- Joins a prosthetic arm to the wearer's socket and turns on the arm's centre stud. 1,000 a year.
- Datum: the underside, where a brake lining bears; heights go up into the socket.
- Socket: laminated over a 65 mm diameter, at least 12 mm long.
- Lining: flat ring, 62.6 mm outside, 55 mm inside, 1 mm thick. This part must keep it centred.
- Centre bush: 9 mm outside, pressed in; body 2.5 mm long, flange 15 × 0.5 mm on top. It may project 0.5 mm below the datum.
- On the bush: a 16 mm washer, two disc springs of 18 mm, an M8 nut.
- Cover: 61.4 mm outside and 9.8 mm high, with three barbs at its foot, 62.4 mm across and 1.05 mm high. It snaps in and can be prised out.
- Loads: 1,400 N from the bush flange to the lining; 19 N m bending; 7 N m turning.
- Sweat; worn daily.

The 1,400 N enters at a 15 mm flange and leaves at the rim, so the floor works as a loaded plate. I turn the ring from 7075 aluminium and anodise it. The floor is 2.2 mm thick, which leaves the 2.5 mm bush only 0.3 mm proud below. A collar up to 5 mm above the datum stiffens the floor where it bends most. Its 19 mm well clears the 18 mm springs, and a 30° cone leads it down into the floor.

The wall is 1.2 mm thick and 15 mm high, and its outside is knurled so that the laminate grips. Inside, a rib of 61.7 mm stands over a groove of 62.6 mm, 1.2 mm high. The 62.4 mm barbs snap past the rib into the groove, and a ramp above the rib leads them in. Below, a 0.4 mm lip of 63 mm inside diameter centres the lining with 0.2 mm to spare all round.

CAD program (OpenSCAD, mm):

```openscad
// Socket ring. The cup that is laminated into the wearer's socket; its outside is diamond knurled.

$fn = 192;

LEAD = 0.3;                 // lead-in chamfer on bores and shaft ends
BUSH_OD = 9;
RING_D = 65;
RING_H = 15;
RING_WALL = 1.2;
RING_FLOOR = 2.2;
RING_RIB_D = 61.7;
RING_GROOVE = 1.2;
RING_RAMP = 0.8;
RING_HUB = RING_FLOOR;      // the floor under the bush
RING_LIP = 0.4;             // the lip that centres the lining
RING_LIP_D = 63;
RING_WELL_D = 19;
RING_COLLAR = 5;            // a collar round the springs stiffens the floor
RING_COLLAR_D = 22;
RING_CONE_ANGLE = 30;

// The (radius, z) half section, piece by piece
RING_OUTSIDE = [
    [RING_D / 2 - LEAD, -RING_LIP],
    [RING_D / 2, -RING_LIP + LEAD],
    [RING_D / 2, RING_H - LEAD],
    [RING_D / 2 - LEAD, RING_H]
];
RING_BORE = RING_D - 2 * RING_WALL;
RIB_Z = RING_FLOOR + RING_GROOVE;
RING_CUP = [
    [RING_BORE / 2 + LEAD, RING_H],
    [RING_BORE / 2, RING_H - LEAD],
    [RING_BORE / 2, RING_COLLAR + RING_RAMP],
    [RING_RIB_D / 2, RING_COLLAR]
];
RING_UNDERCUT = [
    [RING_RIB_D / 2, RIB_Z],
    [RING_BORE / 2, RIB_Z],
    [RING_BORE / 2, RING_FLOOR]
];
RING_CONE_FOOT = RING_COLLAR_D / 2 + (RING_COLLAR - RING_FLOOR) / tan(RING_CONE_ANGLE);
RING_CONE = [
    [RING_CONE_FOOT, RING_FLOOR],
    [RING_COLLAR_D / 2, RING_COLLAR]
];
RING_WELL = [
    [RING_WELL_D / 2, RING_COLLAR],
    [RING_WELL_D / 2, RING_HUB]
];
RING_SEAT = [
    [BUSH_OD / 2 + LEAD, RING_HUB],
    [BUSH_OD / 2, RING_HUB - LEAD],
    [BUSH_OD / 2, 0]
];
RING_RECESS = [
    [RING_LIP_D / 2, 0],
    [RING_LIP_D / 2, -RING_LIP]
];

module ring() {
    rotate_extrude()
        polygon(concat(RING_OUTSIDE, RING_CUP, RING_UNDERCUT, RING_CONE, RING_WELL, RING_SEAT, RING_RECESS));
}

ring();
```
